A robot's lifting column pumps up to 6.5 l/s of air in and out of its closed base, and this part keeps press-shop dust out of that air; 300 are needed a year, plus spares that a customer fits. It lies between a flat panel and the flange of a hood, which stand 2 mm apart, and it must also seal round the flange, whose outline is 66 mm wide at the bottom, 52 mm at the top and 57 mm high. From the middle of the bottom edge, the panel's window reaches from 4.5 to 49 mm up, 51 mm wide below and 46 mm above, and M3 screws pass at 28.5 mm to each side, 4 mm up, and at 21.5 mm to each side, 53 mm up. The opening in the hood's flange is 45 mm wide and reaches from 8 to 47 mm up.

One piece does both jobs. A coarse polyester filter felt lets the air through over the window, and where the hood's flange presses on it, it closes the joint. A separate gasket would be one more part to lose at each change.

The window has about 21 cm², of which the hood's flange leaves some 17.5 cm² free, so 6.5 l/s passes the felt at some 3.7 m/s. That speed calls for a coarse felt, since a dense one would hold back the column's air. The felt is 3 mm thick and is squeezed to 2 mm under the flange.

The outline is that of the flange, with 3 mm corner radii. Four holes of 3.4 mm let the hood's screws hold the mat in place, so it needs no frame and no glue. It is laser-cut, which needs no tool at this volume.

CAD program (CadQuery, mm):

```python
"""Filter mat, lying on z = 0, with y up the panel. The middle of its bottom edge is at x = 0, y = 182."""

import cadquery as cq

CLEAR = {3: 3.4, 4: 4.5, 5: 5.5, 6: 6.6, 8: 9}

FOAM = 3
PANEL = [(-33, 182), (33, 182), (26, 239), (-26, 239)]
PANEL_SCREWS = [(side * y, z) for y, z in ((28.5, 186), (21.5, 235)) for side in (1, -1)]
thickness = FOAM
holes = PANEL_SCREWS
d = CLEAR[3]

result = (
    cq.Workplane("XY")
    .polyline(PANEL)
    .close()
    .extrude(thickness)
    .edges("|Z")
    .fillet(3)
    .faces(">Z")
    .workplane(origin=(0, 0, 0))
    .pushPoints(holes)
    .hole(d)
)
```
